In a wafer stepper, a small spindle turns each wafer to find its notch. This part is the pedestal that holds the spindle above the floor. Datum: centre of the foot's top face, z up.

- Below: an aluminium foot plate, 210 in x and 250 in y. Its screw heads, 13 across, lie at (±85, 113) and (0, -113) and must stay reachable.
- Above: an aluminium plate with its underside at z = 418, reaching from x = -200 to 100 and y = -100 to 100.
- The spindle, 80 across, hangs through that plate down to z = 328.
- An 8 mm lead and a 4 mm vacuum tube leave its underside and go out towards -y, at x = 54 and 25, about 355 up.
- Load: 3 kg, and a 50 N push from the side at the top, which may move it by 0.01 mm at most.
- Clean room; 40 a year.

The pedestal must be stiff, hollow and open on one side for two lines. A square aluminium tube does this with one saw cut and one milled window, and it can be welded to the aluminium plates above and below.

I take 200 x 200 with a 4 wall, cut to 418. Its sides end flush with three edges of the upper plate and stay 6.5 clear of the foot's screw heads. Inside, 192 leaves 56 all round the spindle for the bends of lead and tube.

Stiffness is ample: I = (200⁴ - 192⁴) / 12 = 20 million mm⁴, so 50 N at the top bends the tube by 50 × 418³ / (3 × 69 000 × I) = 0.001 mm.

The window is in the -y wall, from x = 10 to 76 and z = 332 to 382, round both lines. Its corners have a radius of 3 for the cutter. Powder coating closes the surface for the clean room.

CAD program (CadQuery, mm):

```python
"""Aligner housing. The foot's top face, the brief's datum, lies at z = 142 here."""

import cadquery as cq

FLOOR_Z = 130

housing = (
    cq.Workplane("XY", origin=(0, 0, FLOOR_Z + 12))
    .rect(200, 200)
    .extrude(560 - (FLOOR_Z + 12))
    .edges("|Z")
    .fillet(4)
    .cut(
        cq.Workplane("XY", origin=(0, 0, FLOOR_Z + 12))
        .rect(192, 192)
        .extrude(560 - (FLOOR_Z + 12))
    )
)

window = (
    cq.Workplane("XY", origin=(43, -98, 499))
    .box(66, 6, 50)
    .edges("|Y")
    .fillet(3)
)

result = housing.cut(window)
```
